Two elastic straps draw the shoulder sliders of a wearable arm support toward the spine. The part wanted here anchors both straps in the middle of the back frame.

1. Datum: the frame's rear face, midway between the slider rails; x across, y up, z off the frame.
2. The frame has tapped M3 holes at (±12, −34) and (0, 24.5).
3. Four steel bars, grooved pins ISO 8740, 4 mm across and 50 mm long, lie upright at x = ±6 and ±17, z = 10. Straps loop and hook onto them.
4. The straps are 32 mm wide, their hooks 33.6 mm. Each pulls with up to 19 N.
5. From x = ±48 the frame sweeps forward by 10°. There the strap's underside must run 10.5 mm off its face, clear of the rail.
6. Stay within 50 mm of the middle sideways, for the sliders come close.
7. It is handled when shoulder width is set. 1,000 a year.

The part is a holder for four bars with open space between its two ends. At 1,000 a year a mould pays, and PA6-GF30 grips pressed bars well.

A foot and a head, 15 mm high, stand 36 mm apart. That passes the 33.6 mm hooks with a little over 1 mm at each side. The bar holes are reamed after moulding to 3.97 mm, for a press fit, from the head's upper edge through to the foot's wall.

To keep each strap in line with the swept frame, a rib at x = ±30 lifts it. The strap's line, carried back from the sweep, lies 13.9 mm off the frame there, so the rib's top does too. It is rounded to 1.5 mm so that it doesn't cut the webbing.

Foot and head are hollow from below under a 2.5 mm roof, which keeps them from sinking there. Beside the ribs their ends are solid, up to 6 mm thick, and may show a shallow sink; no bar or screw sits in them. Bosses round the three screws seat the heads at z = 8, well below the surface. The outer sides have 2° of draft.

CAD program (CadQuery, mm):

```python
"""Central bracket."""

import math
import cadquery as cq

LEFT, RIGHT = -1, 1
SIDES = (LEFT, RIGHT)
PRESS = 0.03
FRAME_T, FRAME_BEND_R = 5, 18  # the frame's thickness, and the inner radius of its bends
WING_ROOT = 48
SWEEP = 10
STRAP_T = 1.5
BRACKET_H, BRACKET_WALL, BRACKET_SEAT, LADDER_HALF = 15, 2.5, 8, 18
BRACKET_FOOT = [(17.5, -45, 6), (21, -29, 14), (33, -23, 3), (33, -LADDER_HALF, 1.8)]
BRACKET_HEAD = [(36, LADDER_HALF, 1.8), (36, 22.6, 1.8), (29.5, 22.6, 4), (24, 31, 7)]
BRACKET_POCKETS = [[(15.3, -42.5, 3.5), (18.8, -27.5, 10), (27, -23.5, 1.4), (27, -20.5, 1.4)], [(26, 20.5, 2), (22.5, 28.5, 3)]]
BRACKET_EARS, EAR_H = (44, 4), 11
BRACKET_SCREWS = [(-12, -34), (12, -34), (0, 24.5)]
INNER_BAR = 6
OUTER_BAR = 17
BAR_D = 4
BAR_AT = 10
BAR_DEPTH = 52.5
BARS = [side * x for side in SIDES for x in (INNER_BAR, OUTER_BAR)]  # a strap goes round its inner bar and hooks on its outer one; hooked straight on either bar, it suits wider shoulders
STRAP_RIB_AT, STRAP_RIB_R = 30, 1.5  # a round-topped rib lifts each strap clear of its rail
WIDE_BLOCK = (50.7, 30, 12)
CARRIAGE_Z = WIDE_BLOCK[2]
CUSP_ROOT = 0.5


def sin(angle):
    return math.sin(math.radians(angle))


def cos(angle):
    return math.cos(math.radians(angle))


def tan(angle):
    return math.tan(math.radians(angle))


def both_halves(half):
    """The corners of a symmetric outline, from those of its right half."""
    return [*half, *((-x, y, r) for x, y, r in reversed(half))]


def outline(corners, inset=0.0, z=0.0):
    """A wire through rounded corners, drawn in by inset."""
    points, ends, edges = [cq.Vector(x, y, z) for x, y, _ in corners], [], []
    for k, (_, _, r) in enumerate(corners):
        come = (points[k] - points[k - 1]).normalized()
        go = (points[(k + 1) % len(points)] - points[k]).normalized()
        turn = math.degrees(math.atan2(come.cross(go).z, come.dot(go)))
        inward = cq.Vector(0, 0, 1).cross(come + go).normalized()
        corner = points[k] + inward * (inset / cos(turn / 2))
        r -= inset * math.copysign(1, turn)
        reach = r * tan(abs(turn) / 2)
        ends.append((corner - come * reach, corner + inward * math.copysign(r / cos(turn / 2) - r, turn), corner + go * reach))
    for k, (a, middle, b) in enumerate(ends):
        if (a - ends[k - 1][2]).Length > 1e-6:
            edges.append(cq.Edge.makeLine(ends[k - 1][2], a))
        edges.append(cq.Edge.makeThreePointArc(a, middle, b))
    return cq.Wire.assembleEdges(edges)


def oblong(x0, x1, y0, y1, r):
    return [(x0, y0, r), (x1, y0, r), (x1, y1, r), (x0, y1, r)]


def drafted(corners, height, draft):
    """A prism that narrows from z = 0 to its height."""
    wires = [outline(corners), outline(corners, height * tan(draft), height)]
    return cq.Workplane(obj=cq.Solid.makeLoft(wires, True))


def peg(x, y, d, z0, z1, draft):
    """A round core pin, d across at z0, that narrows down to z1."""
    height = z0 - z1
    return cq.Solid.makeCone(d / 2, d / 2 - height * tan(draft), height, cq.Vector(x, y, z0), cq.Vector(0, 0, -1))


def strap_rib_z():
    """The centre of a strap rib's round top: from there the strap runs on parallel to the swept part of the frame."""
    half_bend = math.radians(SWEEP) * (FRAME_BEND_R + FRAME_T / 2) / 2
    radius = FRAME_BEND_R + FRAME_T + CARRIAGE_Z - STRAP_T - STRAP_RIB_R
    x = WING_ROOT - half_bend * (1 + cos(SWEEP)) + radius * sin(SWEEP)
    z = half_bend * sin(SWEEP) + radius * cos(SWEEP) - FRAME_BEND_R - FRAME_T
    return z + (x - STRAP_RIB_AT) * tan(SWEEP)


def pocket(face, floor, draft, radius):
    """It widens from its floor to its mouth at z = 0, and is round in every corner."""
    core = face.outerWire().offset2D(-radius - 0.1)[0]
    top = core.offset2D(radius + 0.1)[0].moved(cq.Location(cq.Vector(0, 0, floor)))
    mouth = core.offset2D(radius + 0.1 + floor * tan(draft))[0]
    return cq.Workplane(obj=cq.Solid.makeLoft([top, mouth], True)).faces(">Z").edges().fillet(radius)


crest, foot, roof = strap_rib_z(), STRAP_RIB_R + strap_rib_z() * tan(2), BRACKET_H - BRACKET_WALL

lower, upper = [
    drafted(both_halves(half), BRACKET_H, 2).faces(">Z").edges().fillet(1.2)
    for half in (BRACKET_FOOT, BRACKET_HEAD)
]
ears = drafted(
    oblong(-BRACKET_EARS[0], BRACKET_EARS[0], LADDER_HALF + 0.6, LADDER_HALF + 0.6 + BRACKET_EARS[1], 1), EAR_H, 2
)
ribs = (
    cq.Workplane("XZ")
    .moveTo(STRAP_RIB_AT - STRAP_RIB_R, crest)
    .threePointArc((STRAP_RIB_AT, crest + STRAP_RIB_R), (STRAP_RIB_AT + STRAP_RIB_R, crest))
    .lineTo(STRAP_RIB_AT + foot, 0)
    .lineTo(STRAP_RIB_AT - foot, 0)
    .close()
    .extrude(LADDER_HALF + 1.5, both=True)
    .mirror("YZ", union=True)
)
part = upper.union(ears).union(ribs).union(lower)

bosses = [
    cq.Face.makeFromWires(cq.Wire.makeCircle(5.3, cq.Vector(x, y, 0), cq.Vector(0, 0, 1)))
    for x, y in BRACKET_SCREWS
]
for half in BRACKET_POCKETS:
    plan = cq.Face.makeFromWires(outline(both_halves(half), roof * tan(2))).cut(*bosses).clean()
    for face in plan.Faces():
        part = part.cut(pocket(face, roof, 2, CUSP_ROOT))

for x, y in BRACKET_SCREWS:
    part = part.cut(cq.Workplane(obj=peg(x, y, 6.4, BRACKET_H, BRACKET_SEAT, 1)))
    part = part.cut(cq.Workplane(obj=peg(x, y, 3.6, BRACKET_SEAT, 0, 1)))

bars = (
    cq.Workplane("XZ", origin=(0, BRACKET_HEAD[-1][1], 0))
    .pushPoints([(x, BAR_AT) for x in BARS])
    .circle((BAR_D - PRESS) / 2)
    .extrude(BAR_DEPTH)
)

result = part.cut(bars)
```
